Two of these stand upright in a quadcopter's nose with the camera between them. The pilot tilts the camera from level to 45 degrees up, and it has to stay where it is set.

Datum: the middle of a slot in the lower plate, at that plate's top face. The slot is 10.85 mm long overall and 2.75 wide, with round ends, through 2.5 mm. The deck's underside is 25 mm above. The deck is 2.5 mm thick, and a notch in its front edge, 2.8 mm wide and open towards the camera, ends 3.7 mm ahead of the datum.

The 8 g camera has two M2 threads on each side. The upper one is the pivot, 5 mm ahead and 17.2 mm up. The other lies 6 mm below it when the camera is level, and swings forward as it tilts up. The camera's flank lies 1.25 mm inside the slot's middle plane, and a post stands 1.85 mm outside it. 2,000 a year.

The post leaves 1.85 mm on the outer side, so a 2.5 mm plate, reaching 1.25 mm, fits with 0.6 mm to spare. It is routed from phenolic laminate.

No screw holds it to the frame. A 9 mm tab drops 2.2 mm into the slot, the body fills the 25 mm up to the deck, and a horn at the front rises into the deck's notch. Relief corners of 1.1 mm radius beside tab and horn let a 2 mm cutter through and let the edges seat square.

The camera's pivot has a 2.2 mm hole. The second screw runs in an arc of 6 mm radius. Its end centres are 43 degrees apart, and the 0.1 mm of play round the screw adds a degree at each end, which makes 45. Friction under the screws holds the angle. The front edge bulges forward to shield the camera's flanks, and a triangular window saves weight.

The part in FreeCAD (millimetres):

```python
"""Side plate. Drawn flat, the nose towards -x: its y is the height above the floor, and the datum lies at (-79.5, 6)."""

import math
import FreeCAD as App
import Part
from FreeCAD import Vector

PLATE_T = 2.5
PAD_T = 6
LONG_STANDOFF = 25
ARM_Z = PAD_T  # the lower plate's top face; heights run from the floor up
BOTTOM_Z = ARM_Z - PLATE_T
TOP_Z = ARM_Z + LONG_STANDOFF
DECK_Z = TOP_Z + PLATE_T
M2_CLEAR = 2.2
WINDOW_R = 1.1
CAMERA_PIVOT = Vector(-84.5, 23.2, 0)
CAMERA_RANGE = (0, 45)
CAMERA_SCREW_PITCH = 6
HORN_Y, RELIEF_W, RELIEF_H = -83.5, 2.4, 1.3  # the horn stands in a notch of the top plate
SIDE_PLATE_EDGE = [(-89.5, ARM_Z, 0.5), (-91.5, 11, 3), (-100.5, 13.5, 2), (-98.5, 24, 12), (-90.5, DECK_Z, 9), (HORN_Y, DECK_Z, 0.5), (HORN_Y, TOP_Z - RELIEF_H, WINDOW_R),
                   (HORN_Y + RELIEF_W, TOP_Z - RELIEF_H, WINDOW_R), (HORN_Y + RELIEF_W, TOP_Z, 0), (-69, TOP_Z, 1), (-73.5, 19, 6), (-69, ARM_Z, 1)]
SIDE_PLATE_WINDOW = [(-79.5, 10, 1.1), (-74.5, 10, 1.1), (-78.5, 20.5, 1.1)]
TAB_Y = -79.5
TAB_L = 9


def rounded(corners):
    """A face from corners (x, y, radius)."""
    points = [Vector(x, y, 0) for x, y, r in corners]
    ends = []  # where each corner's rounding starts and stops
    arcs = []
    for i, p in enumerate(points):
        r = corners[i][2]
        if not r:
            ends.append((p, p))
            arcs.append(None)
            continue
        u = (points[i - 1] - p).normalize()
        v = (points[(i + 1) % len(points)] - p).normalize()
        half_angle = u.getAngle(v) / 2
        setback = r / math.tan(half_angle)
        start, stop = p + u * setback, p + v * setback
        middle = p + (u + v).normalize() * (r / math.sin(half_angle) - r)
        ends.append((start, stop))
        arcs.append(Part.Arc(start, middle, stop).toShape())
    edges = []
    for i, arc in enumerate(arcs):
        if arc:
            edges.append(arc)
        start, stop = ends[i][1], ends[(i + 1) % len(ends)][0]
        if start.distanceToPoint(stop) > 1e-6:
            edges.append(Part.LineSegment(start, stop).toShape())
    return Part.Face(Part.Wire(edges))


def both_sides(half):
    return half + [(-x, y, r) for x, y, r in reversed(half) if x]


def polar(radius, angle):
    a = math.radians(angle)
    return Vector(radius * math.cos(a), radius * math.sin(a), 0)


def slot_arc(center, radius, start, size, width):
    """A face along an arc, with round ends."""
    stop = start + size
    middle = start + size / 2
    inner, outer = radius - width / 2, radius + width / 2
    start_cap = polar(radius, start) + polar(width / 2, start - 90)
    stop_cap = polar(radius, stop) + polar(width / 2, stop + 90)
    arcs = [
        (polar(outer, start), polar(outer, middle), polar(outer, stop)),
        (polar(outer, stop), stop_cap, polar(inner, stop)),
        (polar(inner, stop), polar(inner, middle), polar(inner, start)),
        (polar(inner, start), start_cap, polar(outer, start)),
    ]
    return Part.Face(Part.Wire([Part.Arc(*[center + p for p in arc]).toShape() for arc in arcs]))


half = [(TAB_L / 2 + RELIEF_W, ARM_Z, 0), (TAB_L / 2 + RELIEF_W, ARM_Z + RELIEF_H, WINDOW_R), (TAB_L / 2, ARM_Z + RELIEF_H, WINDOW_R), (TAB_L / 2, BOTTOM_Z + 0.3, 0.5)]
tab = [(TAB_Y + x, y, r) for x, y, r in both_sides(half)]
up = Vector(0, 0, PLATE_T)
plate = rounded(SIDE_PLATE_EDGE + tab).extrude(up)
window = rounded(SIDE_PLATE_WINDOW).extrude(up)
swing = slot_arc(CAMERA_PIVOT, CAMERA_SCREW_PITCH, -90 - CAMERA_RANGE[1] + 1, CAMERA_RANGE[1] - CAMERA_RANGE[0] - 2, M2_CLEAR).extrude(up)
pivot = Part.makeCylinder(M2_CLEAR / 2, PLATE_T, CAMERA_PIVOT)

result = plate.cut([window, swing, pivot])
Part.show(result)
```
